- First gear of a cable cutter's reduction, on the shaft of a small brushed motor.
- Motor shaft: 3.175 mm across, plain, standing 13 mm out of the motor's face; a boss round it takes the first 4.5 mm. The motor maker allows a press fit 0.02 mm tight, with the rear end of the shaft supported.
- Mating wheel: 73 teeth, module 0.5, 20° pressure angle, 3 mm wide, axis 23.0 mm from the shaft. Its teeth lie 5.1 to 8.1 mm from the motor's face and can shift along their axis by 0.1 mm either way.
- Torque 0.08 N m at the tool's rating, 0.2 N m if the motor stalls; 15,000 rpm free.
- Runs in grease in a closed case. 3,000 a year.

A 23 mm centre distance at module 0.5 makes 92 teeth in all, so this pinion has 19. That is enough to avoid undercut without a profile shift.

Each of its teeth works almost four times per turn of the wheel, so it is the harder partner: 16MnCr5, turned, hobbed and carburised, with the bore ground afterwards. A plain shaft leaves the press fit to carry the torque. The bore is 3.155 mm, 0.02 mm tight as the motor allows.

The mesh alone would need little more than 3 mm of width. I make the pinion 8 mm long, from 0.5 mm clear of the motor's boss to the end of the shaft. That gives the press fit all the length there is. About 2.5 mm of steel remains between bore and tooth root.

The part in FreeCAD (millimetres):

```python
"""Motor pinion."""

from math import acos, cos, degrees, pi, radians, sin, tan
import FreeCAD as App
import Part
from FreeCAD import Vector

PRESSURE, BACKLASH = 20, 0.05
FINE = 0.5
MOTOR_TEETH = 19
PINION_W = 8
PINION_GRIP = 0.02
MOTOR_SHAFT = 3.175
PINION_BORE = MOTOR_SHAFT - PINION_GRIP


def polar(r, angle):
    return Vector(r * cos(radians(angle)), r * sin(radians(angle)), 0)


def teeth(count, module):
    """An involute gear's outline, with a tooth on +x."""
    pitch = module * count / 2
    base, root, tip = pitch * cos(radians(PRESSURE)), pitch - 1.25 * module, pitch + module
    involute = lambda r: tan(acos(base / r)) - acos(base / r)
    half = lambda r: degrees((pi / 2 - BACKLASH / module) / count + involute(pitch) - involute(max(r, base)))
    foot, step = max(base, root), 360 / count
    outline = []
    for k in range(count):
        up, down = ([polar(r, k * step + side * half(r)) for r in (root, foot, (foot + tip) / 2, tip)] for side in (-1, 1))
        if foot > root:
            outline.append(Part.LineSegment(up[0], up[1]))
        outline.append(Part.Arc(up[1], up[2], up[3]))
        outline.append(Part.LineSegment(up[3], down[3]))
        outline.append(Part.Arc(down[3], down[2], down[1]))
        if foot > root:
            outline.append(Part.LineSegment(down[1], down[0]))
        outline.append(Part.LineSegment(down[0], polar(root, (k + 1) * step - half(root))))
    return Part.Wire([curve.toShape() for curve in outline])


count = MOTOR_TEETH
module = FINE
width = PINION_W
bore = PINION_BORE

wheel = (
    Part.Face(teeth(count, module))
    .extrude(Vector(0, 0, width))
    .cut(Part.makeCylinder(bore / 2, width))
)

result = wheel
Part.show(result)
```
